- This part ends the outer tube of a telescopic drill boom and guides the inner tube that slides through it.
- Outer tube: 220 × 240 mm outside, 12 mm wall, square end.
- Inner tube: 180 × 200 mm with corners of 24 mm radius, on the same axis, as bought within 1%. It slides 1,600 mm.
- Four bronze wear plates bear on the inner tube, one to a face. Each is 184 mm wide, 90 mm long and nominally 16 mm thick; its thickness is chosen at assembly to leave 0.5 mm of play. Each has 16.5 mm holes in the middle and 36 mm to either side.
- Load: up to 110 kN downward with the boom fully out.
- Plates must be changed underground with the inner tube in place, and the lowest one greased.
- Water and rock dust. 36 a year.

The plates have to come out past a tube that stays in, so the pockets are open to the front. I wire-cut the mouth from 100 mm S355 plate, 272 × 292 mm outside, since no milling cutter for the pockets' 2 mm corner radius reaches that deep, and weld it to the end of the outer tube. The step of 26 mm all round leaves room for that weld.

The opening clears the inner tube by 12 mm. Four pockets, 188 mm wide, go down to 16.5 mm from the tube and hold the plates sideways. Two M16 holes in each side take bolts whose tips enter the plate's outer holes and keep it from sliding either way; the end of the outer tube lies 5 mm behind it. A tube at the limits of its size takes plates 15 or 17 mm thick, and spares must match.

Behind each pocket 29.5 mm of steel remains. Between its round corners the tube's face is flat over 132 mm, so the 110 kN bear on 132 × 90 mm less the three holes: about 10 MPa, which greased bronze carries. An 8 mm hole in the underside leads grease through the lowest plate's middle hole.

The part in CadQuery (millimetres):

```python
"""Boom mouth."""

import cadquery as cq

MOUTH_GAP = 12
MOUTH_T = 46
MOUTH_BOLT = 36
MOUTH_POCKET = 16.5
WEAR_PLATE_W = 184  # it bears beside the tubes' webs
INNER = (180, 200, 16)
MOUTH_L = 100


def centred(length, w, h, r):
    return cq.Workplane("YZ").rect(w, h).extrude(length / 2, both=True).edges("|X").fillet(r)


def mouth(inner, length):
    w, h, _ = inner
    body = (
        centred(length, w + 2 * MOUTH_T, h + 2 * MOUTH_T, 30)
        .cut(centred(length, w + 2 * MOUTH_GAP, h + 2 * MOUTH_GAP, 6))
        .cut(centred(length, WEAR_PLATE_W + 4, h + 2 * MOUTH_POCKET, 2))
        .cut(centred(length, w + 2 * MOUTH_POCKET, WEAR_PLATE_W + 4, 2))
    )
    for plane in "XZ", "XY":
        bolts = (
            cq.Workplane(plane)
            .pushPoints([(0, -MOUTH_BOLT), (0, MOUTH_BOLT)])
            .circle(16 / 2)
            .extrude(h, both=True)
        )
        body = body.cut(bolts)
    return body.cut(cq.Workplane("XY").circle(8 / 2).extrude(-h))


result = mouth(INNER, MOUTH_L)
```
